- Joins bottle, pump, outlet, return and air inlet of a hand acid dispenser. 3,000 a year.
- Heights from the bottle's rim; radii from the pump axis.
- Bottle rim: 30 to 41 mm across. A cap ring, bore 37.3 mm, bears down at 3 mm and reaches 7.8 mm.
- Pump cylinder: neck 17.1 x 3.8 mm below a 24.8 mm foot at 50.5 mm; an M33 x 2 union nut clamps it.
- Inlet valve from below, outlet valve from the front at 37 mm: M12 x 1, flat ends sealing 11 mm deep.
- A 6 mm ball lifts out of the inlet valve and must not block the way up.
- Return nipple, 5.1 mm, front at 26 mm; vent stem, 5.1 mm, rear at 32.5 mm. Both lead into the neck; the return ends in a 3 mm tube.
- Outer shell: bore 34.1 mm, snapping in at 8.5 to 10.5 mm, with a 2.8 mm rear key.
- 2 bar, strong acids.

Most faces here seal or carry acid, so I make it of PTFE, which is soft enough to seal flat against rim and valve ends without gaskets. PTFE can't be injection moulded, so it is turned from sintered rod and the side ports are milled.

The body is 34 mm across and 56 mm high, with a 42 x 3 mm flange for the cap ring and a 37 mm journal above it. Both valve ports end in flat floors. The pump passage is 4 mm, and a 7.5 x 2.5 mm slot across the inlet's ceiling keeps it open when the ball lies against it.

Return and vent are each two straight drillings, a vertical one 10 mm off the axis and a level one from the side, which is opened to a 5 mm socket at its mouth. The return's vertical bore stops 2.7 mm below the outlet port.

The cylinder's well is 17 mm, so the 17.1 mm neck seals by its own interference. A 3 mm keyway and a shallow snap groove hold the shell.

The part in OpenSCAD (millimetres):

```openscad
// Valve block.

$fn = 96;
eps = 0.01;

BARB = 0.4;
POINT = tan(31);  // depth of a drill's point over its radius
RING_THREAD = [33, 2];
VALVE_THREAD = [12, 1];
FLANGE_D = 42;
FLANGE_H = 3;
JOURNAL_D = 37;
JOURNAL_H = 8.5;
BLOCK_D = 34;
BLOCK_H = 56;
RELIEF_D = 30;
RELIEF_H = 44.5;
RELIEF_W = 3.5;
KEYWAY_W = 3;
KEYWAY_DEPTH = 1.5;
SOCKET_D = 25;
SOCKET_H = 50.5;
WELL_H = 46.5;
PASSAGE_D = 4;
PORT_DEPTH = 11;
PORT_THREAD = 9;
PORT_CORE = 11;
OUTLET_H = 37;
RETURN_H = 26;
VENT_H = 32.5;
// return and vent bores, and the size of their sockets
SIDE_X = 10;
SIDE_D = 2.5;
VENT_D = 3;
NIPPLE_D = 5;
PLUG_IN = 5;
// slot that keeps the lifted inlet ball from sealing
CROSS_L = 7.5;
CROSS_W = 2.5;
CROSS_DEPTH = 1.5;
THIN_TUBE = [3, 2];
TUBE_GRIP = 0.2;
LEAD_IN = 0.4;
HUB_BEAD = 2;
CYLINDER_D = 17;

r = BLOCK_D / 2;
thread = RING_THREAD[0] / 2;
port = VALVE_THREAD[0] / 2;
socket = SOCKET_D / 2;
wide = NIPPLE_D / 2;
thin = (THIN_TUBE[0] - TUBE_GRIP) / 2;
side = SIDE_D / 2;
vent = VENT_D / 2;
well = CYLINDER_D / 2;

module body() {
    rotate_extrude()
        polygon([
            [PASSAGE_D / 2, 0], [FLANGE_D / 2, 0], [FLANGE_D / 2, FLANGE_H],
            [JOURNAL_D / 2, FLANGE_H], [JOURNAL_D / 2, JOURNAL_H],
            [r - BARB, JOURNAL_H], [r - BARB, JOURNAL_H + HUB_BEAD], [r, JOURNAL_H + HUB_BEAD],
            [r, RELIEF_H - 0.5], [r - 0.5, RELIEF_H],
            [RELIEF_D / 2, RELIEF_H], [RELIEF_D / 2, RELIEF_H + RELIEF_W], [thread, RELIEF_H + RELIEF_W],
            [thread, BLOCK_H - 1.3], [thread - 1.3, BLOCK_H],
            [socket, BLOCK_H], [socket, SOCKET_H],
            [well + LEAD_IN, SOCKET_H], [well, SOCKET_H - LEAD_IN],
            [well, WELL_H], [PASSAGE_D / 2, WELL_H]
        ]);
}

// Threaded port with its core bore, going up from z = 0.
module valve_port() {
    translate([0, 0, -eps]) {
        cylinder(r = port, h = PORT_THREAD + eps);
        cylinder(d = PORT_CORE, h = PORT_DEPTH + eps);
    }
}

// Socket for a tube or nipple with a lead-in, going up from z = 0.
module tube_socket(radius) {
    rotate_extrude()
        polygon([
            [0, -eps], [radius + LEAD_IN, -eps], [radius + LEAD_IN, 0],
            [radius, LEAD_IN], [radius, PLUG_IN], [0, PLUG_IN]
        ]);
}

// Blind bore with a drill's point, going up from z = 0.
module drilled(radius, depth) {
    rotate_extrude()
        polygon([[0, -eps], [radius, -eps], [radius, depth], [0, depth + radius * POINT]]);
}

difference() {
    body();

    // inlet
    valve_port();
    translate([0, 0, PORT_DEPTH - eps])
        linear_extrude(CROSS_DEPTH + eps)
            hull()
                for (way = [-1, 1])
                    translate([way * (CROSS_L - CROSS_W) / 2, 0])
                        circle(d = CROSS_W);

    // keyway for the housing
    hull()
        for (z = [JOURNAL_H + HUB_BEAD, BLOCK_H])
            translate([r - KEYWAY_DEPTH, 0, z])
                rotate([0, 90, 0])
                    cylinder(d = KEYWAY_W, h = KEYWAY_W);

    // outlet
    translate([-r, 0, OUTLET_H])
        rotate([0, 90, 0]) {
            valve_port();
            cylinder(r = vent, h = r);
        }

    // return and vent passages
    for (passage = [[-1, RETURN_H, side], [1, VENT_H, vent]]) {
        way = passage[0];
        height = passage[1];
        bore = passage[2];
        translate([way * r, 0, height])
            rotate([0, -way * 90, 0]) {
                tube_socket(wide);
                cylinder(r = 1, h = r - SIDE_X);
            }
        translate([way * SIDE_X, 0, 0])
            drilled(bore, height + 1.5);
    }
    translate([-SIDE_X, 0, 0])
        tube_socket(thin);
}
```
